Design the removable left wall of a steam steriliser's cabinet, which also lets warm air out near the top. It fills an opening 564 mm wide between two corner posts, from 100 to 884 mm above the floor. Behind the opening each post has a flat fin, with M4 threads 271 mm either side of mid-depth at heights of 115, 505 and 868 mm; lips on the fins leave 520 mm clear between them.

Two valves are clamped to the panel by 12 mm threaded necks, one 125 mm toward the front of mid-depth at 688 mm height, the other 160 mm toward the rear at 147 mm. Users turn their knobs with up to 17 N, 30 mm off the axis. Water may run down the outside, and the panel must be earthed through an M5 stud inside, 90 mm toward the front of mid-depth at 220 mm height. Yearly need: 2,000.

This wall carries little more than two valve necks, so 0.8 mm DC01 sheet is enough, and powder coating protects it at less cost than stainless. It is cut and bent on standard tools, with one small forming tool for the louvres. The earth stud is welded on before coating and masked, so that its contact stays bare.

The sheet is 562 x 782 mm, which leaves 1 mm all round. Flanges 12 mm deep stiffen the top and bottom edges; they are 516 mm long and so pass between the fin lips with 2 mm at each end. Six 4.5 mm holes meet the M4 threads, and 12.5 mm holes take the valve necks.

Air leaves through twelve louvres, each 60 mm long, centred at 800 mm height, where the warm air gathers. Their hoods stand 3 mm out and open downward, so water running down the panel passes over them.

The part in CadQuery (millimetres):

```python
"""Left panel, without its earth stud.

x runs to the rear from mid-depth, y up from the panel's middle, 492 mm above the floor, and z into the cabinet.
"""

import cadquery as cq

SIDES = (-1, 1)
DEPTH = 630
PANEL_T = 0.8
EDGE_BREAK = 0.2  # on the panel's cut edges
UPRIGHT_FACE = 33
FIN_END = 55
FIN_SCREW = 44
RELIEF = 2
PANEL_Z0 = 101
PANEL_Z1 = 883
PANEL_H, PANEL_MID = PANEL_Z1 - PANEL_Z0, (PANEL_Z0 + PANEL_Z1) / 2
PANEL_INSET, FLANGE_INSET, PANEL_FLANGE = UPRIGHT_FACE + 1, FIN_END + 2, 12
PANEL_SCREW_Z = (115, 505, 868)
LOUVRE_L, LOUVRE_W, LOUVRE_H, LOUVRE_Z, LOUVRE_PITCH, LOUVRE_COUNT = 60, 10, 3, 800, (100, 20), (4, 3)
EXHAUST_AT = (-125, 688)
DRAIN_AT = (160, 147)
VALVE_HOLES = [(*p, 12.5) for p in (EXHAUST_AT, DRAIN_AT)]


def flange(length, height, t):
    """A square flange whose outer face is y = 0, with 3 t of the sheet that it rises from."""
    return (
        cq.Workplane("YZ")
        .moveTo(-3 * t, 0)
        .lineTo(-2 * t, 0)
        .tangentArcPoint((0, 2 * t), relative=False)
        .lineTo(0, height)
        .lineTo(-t, height)
        .lineTo(-t, 2 * t)
        .tangentArcPoint((-2 * t, t), relative=False)
        .lineTo(-3 * t, t)
        .close()
        .extrude(length / 2, both=True)
    )


def deburred(sheet, t, size):
    """The sheet's cut edges are brushed to a break of that size on both sides."""
    return (
        sheet.faces()
        .filter(lambda face: 2 * face.Area() < 1.2 * t * sum(edge.Length() for edge in face.Edges()))  # the faces that are t wide
        .edges()
        .filter(lambda edge: edge.Length() > 4 * t)  # the brush misses the narrow ends of a louvre
        .chamfer(size)
    )


def louvre():
    ends = (
        cq.Workplane("XZ")
        .polyline([(-LOUVRE_L / 2, 0), (0, -LOUVRE_L / 2), (LOUVRE_L / 2, 0)])
        .close()
        .extrude(LOUVRE_W, both=True)
    )
    return (
        cq.Workplane("YZ")
        .polyline([(-LOUVRE_W / 2, 0), (-LOUVRE_W / 2, -LOUVRE_H), (LOUVRE_W / 2, 0)])
        .close()
        .extrude(LOUVRE_L / 2, both=True)
        .intersect(ends)
    )


def panel(side, holes=()):
    """z = 0 is the outside; flanges at top and bottom lie between the fins of the uprights."""
    span = side - 2 * FLANGE_INSET
    sheet = (
        cq.Workplane("XY")
        .box(side - 2 * PANEL_INSET, PANEL_H, PANEL_T, centered=(True, True, False))
        .rarray(1, PANEL_H, 1, 2)
        .rect(span, 4 * PANEL_T)
        .cutThruAll()
        .rarray(span + RELIEF, PANEL_H, 2, 2)
        .slot2D(6 * PANEL_T + RELIEF, RELIEF, 90)
        .cutThruAll()
    )
    for x, z, d in [(s * (side / 2 - FIN_SCREW), z, 4.5) for s in SIDES for z in PANEL_SCREW_Z] + list(holes):
        sheet = sheet.pushPoints([(x, z - PANEL_MID)]).circle(d / 2).cutThruAll()

    top = flange(span, PANEL_FLANGE, PANEL_T).translate((0, PANEL_H / 2, 0))
    sheet = sheet.union(top).union(top.rotate((0, 0, 0), (0, 0, 1), 180))

    hood = louvre().val()
    hoods = (
        cq.Workplane("XY")
        .center(0, LOUVRE_Z - PANEL_MID)
        .rarray(*LOUVRE_PITCH, *LOUVRE_COUNT)
        .eachpoint(lambda loc: hood.moved(loc), True)
    )
    return sheet.union(hoods).cut(hoods.translate((0, 0, PANEL_T)))


result = deburred(panel(DEPTH, VALVE_HOLES), PANEL_T, EDGE_BREAK)
```
